Needed: 1,000 lids a year for a microcentrifuge rotor, to keep leaked liquid in at 15,000 rpm. Heights are from the lid's lower edge when shut.
- Rotor rim: an outside cone, 20° to the axis, 145 mm across at its top, which lies at 3.3 mm, widening downward to a ledge at -0.2 mm that is 156.5 mm across. The lid must centre here without play.
- Tube caps: fill the band from 120 to 136 mm diameter, up to 6.2 mm.
- Knob: 38 mm stem through the middle. A 50 mm washer presses down at 3 mm height with 0.5 kN. A 46 mm washer lifts from below; the two are 7.5 mm apart, and the knob must slide at least 4 mm through the lid.
- Knob seal: O-ring 37 x 1.5 on the stem, under the upper washer.
- Grip: 59 mm across, its top at 15.3 mm, with finger room.
- Ceiling of the chamber: 24 mm.
- Autoclaved at 121 °C.

The rim's cone decides the edge: an inside cone of the same 20° centres the lid as it is pressed down. A groove of 149 mm in that cone holds an O-ring behind a small lip, so the seal stays in when the lid is lifted.

At 77.5 mm radius the edge runs at 122 m/s, and a plain ring there carries 2,700 x 122² = 40 MPa. Aluminium 6061-T6 is enough. I turn it from bar, because 2 mm sheet has no depth for the groove. Behind the groove 3 mm of wall remains.

The raised ring, 17 mm high, clears the caps. The centre sinks to 3 mm height, so the grip stays below the ring's top, and the well opens from 72 to 94 mm for fingers.

The top and the well are 2 mm thick. A small boss makes that 3 mm at the hole, which leaves the knob 4.5 mm of slide. The hole's 45° countersink, 42.2 mm across, forms the stem seal's gland under the washer.

CAD program (build123d, mm):

```python
"""Lid."""

import math
from build123d import *

BODY_H = 50
LAND_D = 145
LEDGE_Z = 46.5
LAND_SLOPE = 20  # the cone on which the lid centres, seats and seals
EDGE = 0.5
LID_D, LID_H, LID_ROUND = 155, 17, 9
WELL_TOP_D, WELL_D, WELL_Z, WELL_ROUND = 94, 72, 3, 3
LID_T, LID_HOLE, CEILING_ROUND = 2, 38.3, 5
LID_GAP, LID_BREAK = 0.2, 0.2  # shut, it sits on the land's cone and clears the ledge
GROOVE_D, GROOVE_Z, GROOVE_W = 149, 0.8, 2.5
HOLE_SINK_D = 42.2  # at 45 degrees: with the stem and the thrust washer it makes the knob seal's triangular gland
HOLE_BOSS_D, HOLE_BOSS_H = 47, 1  # under the well: it carries the hole's land and meets the knob washer
SHUT_Z, HOLE_Z = LEDGE_Z + LID_GAP, WELL_Z - LID_T - HOLE_BOSS_H


def outline(corners):
    """A closed outline through (x, y) or (x, y, radius) corners."""
    with BuildSketch() as sketch:
        Polygon(*[corner[:2] for corner in corners], align=None)
        for x, y, radius in (corner for corner in corners if len(corner) == 3):
            fillet(sketch.vertices().sort_by_distance((x, y, 0))[0], radius)
    return sketch.sketch


def turned(*corners):
    """The solid of revolution of a half section in (radius, height)."""
    with BuildPart() as solid:
        with BuildSketch(Plane.XZ):
            add(outline(corners))
        revolve(axis=Axis.Z)
    return solid.part


def land_radius(height):
    return LAND_D / 2 + (BODY_H - height) * math.tan(math.radians(LAND_SLOPE))


WELL_SLOPE = math.atan2((WELL_TOP_D - WELL_D) / 2, LID_H - WELL_Z)
WALL_SHIFT = LID_T * (1 / math.cos(WELL_SLOPE) - math.tan(WELL_SLOPE))  # keeps the well's wall LID_T thick
LID_WELL = [(WELL_TOP_D / 2, LID_H, WELL_ROUND), (WELL_D / 2, WELL_Z, WELL_ROUND)]
LID_SINK = [(HOLE_SINK_D / 2, WELL_Z), (LID_HOLE / 2, WELL_Z - (HOLE_SINK_D - LID_HOLE) / 2)]
LID_EDGE = [(LID_D / 2, LID_H, LID_ROUND), (LID_D / 2, 0, EDGE)]
LID_CONE = [(land_radius(SHUT_Z), 0, LID_BREAK), (LAND_D / 2, BODY_H - SHUT_Z), (LAND_D / 2, LID_H - LID_T, CEILING_ROUND)]
LID_BOSS = [(HOLE_BOSS_D / 2, HOLE_Z), (HOLE_BOSS_D / 2 + HOLE_BOSS_H, WELL_Z - LID_T, 2 * EDGE)]
LID_UNDERSIDE = [(WELL_D / 2 + WALL_SHIFT, WELL_Z - LID_T, WELL_ROUND + LID_T), (WELL_TOP_D / 2 + WALL_SHIFT, LID_H - LID_T, CEILING_ROUND)]

with BuildPart() as lid:
    add(turned(*LID_SINK[::-1], *LID_WELL[::-1], *LID_EDGE, *LID_CONE, *LID_UNDERSIDE[::-1], *LID_BOSS[::-1], (LID_HOLE / 2, HOLE_Z)))
    with BuildSketch(Plane.XY.offset(GROOVE_Z)):
        Circle(GROOVE_D / 2)
        Circle(WELL_TOP_D / 2, mode=Mode.SUBTRACT)
    extrude(amount=GROOVE_W, mode=Mode.SUBTRACT)

result = lid.part
```
